A gearmotor drives a conveyor shaft through a short toothed belt. The part wanted here holds the motor on a fixed steel lug and lets the fitter tension that belt.

Datum is the motor's axis and front face; x points along the belt toward the driven shaft. The motor has a pilot 40 mm in diameter and 3 high, and four M5 threads on a 52 mm circle, at 45° to x. Its pulley's 28 mm hub ends 6.8 mm in front of that face, and the belt runs 31 mm in front.

The lug has two M8 threads at x −50 and −10, 58 mm to one side, and lies on the pulley's side. The motor must move 4 mm each way along x.

The belt pulls the motor toward the driven shaft with up to 600 N. The motor's torque is up to 10 N·m, reversing. The motor weighs 1.8 kg. Indoors, under a load deck. 180 a year.

The belt pulls 58 mm to one side of the lug's screws and about 28 mm in front of the plate's middle, so the plate is both turned and twisted.

The turning moment is 600 N x 58 mm = 35 N·m, and the motor's torque adds up to 10 N·m, which makes 45 N·m. On two M8 screws 40 mm apart, with their share of the direct pull, that is about 1160 N each, which a tightened M8 holds by friction. The twist is 17 N·m. Across the slots, where 44 mm of solid width is left, it gives about 30 MPa in 6.35 mm plate. 

I laser cut it from S235 and zinc plate it. The outline is drawn tight round the motor's face and the two slots, with no bends.

A 40.3 mm hole centres the motor, and four 5.5 mm holes take its screws. The slots are 17 x 9 mm, 4 mm each way for an M8, and both run along the belt, so the motor stays square while it is tensioned.

CAD program (build123d, mm):

```python
"""Motor plate. The motor's face is z = 0 and X points along the belt; the slots set the belt's tension."""

import math
from build123d import *

THICK = 6.35
CLEAR = {3: 3.4, 4: 4.5, 5: 5.5, 6: 6.6, 8: 9, 10: 11}
LANE_PILOT = 40
LANE_PCD = 52
MOUNT_R, LUG_W, LUG_OFF, LUG_SCREWS, MOTOR_TAKE_UP = 36, 28, -58, (-50, -10), 4


def grid(dx, dy, x=0, y=0):
    """The four corners of a rectangle about x, y."""
    return [(x + i * dx / 2, y + j * dy / 2) for i in (-1, 1) for j in (-1, 1)]


def bolt_circle(pcd, x=0, y=0):
    return grid(pcd / math.sqrt(2), pcd / math.sqrt(2), x, y)


def holes(plane, spots, d, depth=12):
    """Round holes that reach so deep to each side of the plane."""
    with BuildSketch(plane) as s:
        with Locations(*spots):
            Circle(d / 2)
    extrude(s.sketch, amount=depth, both=True, mode=Mode.SUBTRACT)


def slots(plane, spots, length, d, angle=0, depth=12):
    with BuildSketch(plane) as s:
        with Locations(*spots):
            SlotOverall(length, d, rotation=angle)
    extrude(s.sketch, amount=depth, both=True, mode=Mode.SUBTRACT)


def wrapped(circles, plane=Plane.XY):
    """The outline of a band drawn tight round circles (x, y, r), taken anticlockwise."""
    with BuildSketch(plane) as s:
        touch = []
        for (x0, y0, r0), (x1, y1, r1) in zip(circles, circles[1:] + circles[:1]):
            out = math.atan2(y1 - y0, x1 - x0) - math.acos((r0 - r1) / math.hypot(x1 - x0, y1 - y0))
            touch.append([(x + r * math.cos(out), y + r * math.sin(out)) for x, y, r in ((x0, y0, r0), (x1, y1, r1))])
        with BuildLine():
            for k, (x, y, r) in enumerate(circles):
                line = Line(*touch[k - 1])
                TangentArc(touch[k - 1][1], touch[k][0], tangent=line % 1)
        make_face()
    return s.sketch


first, last = LUG_SCREWS
with BuildPart() as p:
    extrude(wrapped([(0, 0, MOUNT_R), (first - MOTOR_TAKE_UP, LUG_OFF, LUG_W / 2), (last + MOTOR_TAKE_UP, LUG_OFF, LUG_W / 2)]), amount=THICK, dir=(0, 0, -1))
    holes(Plane.XY, [(0, 0)], LANE_PILOT + 0.3)
    holes(Plane.XY, bolt_circle(LANE_PCD), CLEAR[5])
    slots(Plane.XY, [(x, LUG_OFF) for x in LUG_SCREWS], CLEAR[8] + 2 * MOTOR_TAKE_UP, CLEAR[8])

result = p.part
```
